I need a right-hand propeller for an underwater thruster, four a year. It turns at 3,700 rpm with 0.4 N m, 0.65 at peak, and runs both ways. It should give about 52 N at rest and still pull at 5 knots.

Datum is the shaft's shoulder, z toward the free end. The propeller's seat on the shaft is 5.95 across. A washer, 12 x 1.6, lies on the shoulder. A cross pin, 2 x 12, sits at z 4 and drives the propeller. A nut with a 22 mm face clamps it at z 28. The duct's throat is 73 across, and a fixed hub, 36 across, ends 2 mm before the shoulder.

It works in salt water with some sand, and gets replaced when chipped.

Speed sets the pitch. At 3,700 rpm a pitch of 80 advances 4.9 m/s, so the blades still bite at 5 knots, which is 2.6 m/s. Three blades are cropped to 71, leaving 1 mm to the throat. They widen outward to a 32 mm chord, since a duct lets the tips carry load. Elliptical sections work the same both ways.

Four a year justify no mould. PA12 is powder-printed with the axis upright. Near the hub the blade is 4 mm thick, and a third of the peak torque, with a third of the 85 N of thrust that goes with it, bends it at about 11 MPa.

The hub tapers from 26 to 22 to meet the nut. A slot 2.4 wide takes the pin and keeps it from sliding out. At 0.65 N m the pin presses on the nylon with 12 MPa. A pocket holds the washer, which spreads the thrust.

The model, in CadQuery:

```python
"""Right-hand propeller. The shaft's shoulder, the brief's datum, lies at z = 132 here."""

import math
import cadquery as cq

WASHER_6 = (6.4, 12, 1.6)
PRINT_PLAY = 0.4  # across a printed bore or slot
PROP_Z, PROP_L, PROP_SEAT, PIN_Z, PIN_D, PIN_L = 132, 28, 6, 136, 2, 12
PROP_D, PROP_PITCH, BLADES, BLADE_Z, HUB_D, HUB_END_D = 71, 80, 3, 146, 26, 22
BLADE = [(9, 17, 4.2), (17, 23, 3.6), (25, 29, 2.9), (32, 32, 2.3), (37, 29, 1.9)]  # radius, chord, thickness
SPINNER_Z = PROP_Z + PROP_L


def propeller(hand):
    """Three blades of constant pitch, cropped to the duct; hand is 1 for right and -1 for left."""
    sections = []
    for radius, chord, thick in BLADE:
        angle = hand * math.degrees(math.atan(PROP_PITCH / (2 * math.pi * radius)))
        section = cq.Workplane("YZ", origin=(radius, 0, BLADE_Z)).ellipse(chord / 2, thick / 2, rotation_angle=angle)
        sections.append(section.val())
    blade = cq.Workplane(obj=cq.Solid.makeLoft(sections))
    blade = blade.intersect(cq.Workplane("XY").cylinder(2 * SPINNER_Z, PROP_D / 2))

    screw = cq.Workplane(obj=cq.Solid.makeCone(HUB_D / 2, HUB_END_D / 2, PROP_L, cq.Vector(0, 0, PROP_Z)))
    for i in range(BLADES):
        screw = screw.union(blade.rotate((0, 0, 0), (0, 0, 1), i * 360 / BLADES))

    shoulder = cq.Workplane("XY", origin=(0, 0, PROP_Z))
    bore = shoulder.circle(PROP_SEAT / 2 + 0.15).extrude(PROP_L)
    washer = shoulder.circle((WASHER_6[1] + PRINT_PLAY) / 2).extrude(WASHER_6[2])  # a washer spreads the shoulder's load
    slot = shoulder.rect(PIN_L + 1, PIN_D + PRINT_PLAY).extrude(PIN_Z - PROP_Z + PIN_D / 2 + PRINT_PLAY)  # takes the drive pin and keeps it in
    return screw.cut(bore).cut(washer).cut(slot)


result = propeller(1)
```
